- End of a drone's round kerosene tank; each tank has two.
- Tank shell: rolled aluminium sheet, 116 mm outside, 1.21 mm wall, 310 mm long, cut square. The end is welded to it edge to edge.
- Each tank must hold at least 3.5 litres; the shell alone holds 3.1.
- Room: 65 mm beyond the shell's edge, narrowing towards the tip, because a rotor guard curves past.
- Load: 0.1 bar inside, with 3 kg of fuel surging in flight and in 2 g landings.
- No fittings pass through it.
- Twenty a year, with no press tools.

The guard curving past the tank's end favours a round shape, and so does surging fuel, which would make a flat end flex and crack its weld. A near-hemisphere of 58 mm radius suits both. It stands 56 mm high and adds 0.38 litres, so two of them bring the tank to 3.9 litres.

Spinning over a simple turned former suits twenty a year. The tip is a flat of 30 mm, which gives the tailstock a face to press the blank against while it is spun. The blank is 5052-O sheet, which spins well and welds well. The harder H32 temper is apt to crack in so deep a shape, and spinning hardens the soft sheet anyway.

Pressure hardly matters: 0.01 MPa x 58 / (2 x 1.21) is about 0.24 MPa. The wall is 1.21 mm because the shell's is. Equal edges melt evenly, where a thinner one would burn away first. The open edge is trimmed square at the full 116 mm diameter, where the wall runs parallel to the shell, so the two meet without a step.

The part in OpenSCAD (millimetres):

```openscad
// Tank dome.

$fn = 192;

TANK_R = 58;
TANK_T = 1.21;
DOME_FLAT = 15;

ARC_STEPS = 48;

top = sqrt(TANK_R ^ 2 - DOME_FLAT ^ 2);
inner_r = TANK_R - TANK_T;
inner_top = top - TANK_T;

// Points on a circle of radius r about the origin, between two angles
function arc(r, from, to) = [
    for (i = [0 : ARC_STEPS])
        let (a = from + (to - from) * i / ARC_STEPS)
            [r * cos(a), r * sin(a)]
];

rotate_extrude()
    polygon(concat(
        arc(TANK_R, 0, asin(top / TANK_R)),
        [[0, top], [0, inner_top]],
        arc(inner_r, asin(inner_top / inner_r), 0)
    ));
```
